Each of the four corners of a pavement robot has two upright light strips, one a running or tail light and the other an indicator, 400 in all a year. This part is the window in front of a strip's LEDs. It fills a round-ended slot of 233 × 11 mm in a 3 mm plastic body wall and rests on a housing directly behind the wall, whose own opening is 229 × 7 mm. The row of LEDs, 9 mm behind the housing's face, should look like a line of small cells, and unlit strips should look dark or coloured to suit their job. Sun, rain and washing must not harm it.

Acrylic stands sunlight and comes in opal and smoked sheet, so one shape serves every strip and only the tint changes. The lens is 3 mm thick and lies flush with the body's wall. At 232 × 10 mm with round ends, it leaves 0.5 mm all round in the slot for growth and tolerance, and overlaps the housing's opening by 1.5 mm, enough for a bond line.

The row of cells comes from 35 flutes across the front, 0.3 mm wide and 0.3 mm deep, every 6.4 mm. They are so shallow that they hardly weaken the sheet or hold dirt. The laser engraves them and then cuts the outline in the same set-up, so the pattern always sits true to the edge, and no mould is needed.

The part in CadQuery (millimetres):

```python
"""Corner lens. Fine flutes break its light into a row of cells."""

import cadquery as cq

WALL = 3
LIGHT_LENGTH = 232
LIGHT_WIDTH = 10
FLUTES = 35
FLUTE_PITCH = 6.4
FLUTE = 0.3


def lens_blank():
    return (
        cq.Workplane("XY")
        .workplane(offset=-WALL)
        .slot2D(LIGHT_LENGTH, LIGHT_WIDTH, 90)
        .extrude(WALL)
    )


flutes = (
    cq.Workplane("XY")
    .rarray(1, FLUTE_PITCH, 1, FLUTES)
    .box(LIGHT_WIDTH, FLUTE, 2 * FLUTE)
)

result = lens_blank().cut(flutes)
```
